On top of a robot's forearm, users plug in their signals and air here. The part lies in a 10 mm deep recess of a plastic cover, whose outline runs round two circles: radius 33.8 mm about the lifting shaft's axis, the datum, and 12.8 mm about a point 152 mm behind it. It carries a 25-pole D-sub socket, long side fore and aft, 118 mm behind the axis; an M12 button at 81 mm; and four M12 air fittings at 64 and 46 mm, 9 mm to each side. A 46 mm collar on the shaft dips through it into a plastic well, whose 60 mm flange it must hold down. M4 threads lie 30 mm behind the axis, 24 mm to each side, and at 157 mm on the centre line. Loads are hand forces; 300 a year, indoors.

All the connections are through holes in one plane, so a flat sheet does the job. I laser cut it from 2 mm 5052-H32. The cover's floor supports it round the window behind the sockets, which keeps the free span short.

The outline follows the recess with 0.4 mm of play all round, so the plate drops in past the cover's draft.

The hole for the shaft is 51 mm. The 46 mm collar passes with 2.5 mm to spare on each side, and the plate still overlaps the well's flange by 4.5 mm.

The round fittings get 12.3 mm holes, with 5.7 mm of metal between neighbouring air fittings. The D-sub is fitted from behind through a 41.5 × 11.4 mm opening with two 3.1 mm holes. Three 4.5 mm holes take the M4 screws.

The model, in CadQuery:

```python
"""User plate. The lifting shaft's axis is at x = 600, y = 0; the rear is toward -x, and the underside lies on z = 0."""

import math
import cadquery as cq

CLEAR = {2.5: 2.9, 3: 3.4, 4: 4.5, 5: 5.5, 6: 6.6, 8: 9, 10: 11}  # ISO 273 medium
SHEET = 2


def pairs(*points):
    """Each (x, y) on both sides of the middle plane."""
    return [(x, side * y) for x, y in points for side in ((-1, 1) if y else (1,))]


QUILL_X = 600
AIR_THREAD = 12
BUTTON_THREAD = 12
SUB_D_CUTOUT = (41.5, 11.4)
SUB_D_SCREWS = 47
SUB_D_HOLE = 3.1
COVER_WALL = 3
TURRET = [(448, 0, 16), (QUILL_X, 0, 37)]
WELL_BORE = 51
USER_SUB_D, USER_BUTTON, USER_AIR = (482, 0), (519, 0), pairs((536, 9), (554, 9))
POSTS = pairs((570, 24))
INSERT_AT = (443, 0)


def outline(circles, grow=0.0):
    """The line round two circles (x, y, r) on the x axis, larger all round by grow."""
    (x0, _, r0), (x1, _, r1) = circles
    normal = math.acos((r0 - r1) / (x1 - x0))
    r0, r1 = r0 + grow, r1 + grow
    rear = (x0 + r0 * math.cos(normal), r0 * math.sin(normal))
    front = (x1 + r1 * math.cos(normal), r1 * math.sin(normal))
    return (
        cq.Workplane("XY")
        .moveTo(rear[0], -rear[1])
        .lineTo(front[0], -front[1])
        .threePointArc((x1 + r1, 0), front)
        .lineTo(*rear)
        .threePointArc((x0 - r0, 0), (rear[0], -rear[1]))
        .close()
    )


def sub_d_screws(x, y):
    return [(x - SUB_D_SCREWS / 2, y), (x + SUB_D_SCREWS / 2, y)]


sub_d_cutout = (
    cq.Workplane("XY")
    .center(*USER_SUB_D)
    .rect(*SUB_D_CUTOUT)
    .extrude(SHEET)
    .edges("|Z")
    .fillet(2)
)

result = (
    outline(TURRET, grow=-COVER_WALL - 0.6)
    .extrude(SHEET)
    .cut(sub_d_cutout)
    .faces(">Z")
    .workplane(origin=(0, 0, 0))
    .pushPoints([(QUILL_X, 0)])
    .hole(WELL_BORE)
    .pushPoints([USER_BUTTON])
    .hole(BUTTON_THREAD + 0.3)
    .pushPoints(sub_d_screws(*USER_SUB_D))
    .hole(SUB_D_HOLE)
    .pushPoints(USER_AIR)
    .hole(AIR_THREAD + 0.3)
    .pushPoints(POSTS + [INSERT_AT])
    .hole(CLEAR[4])
)
```
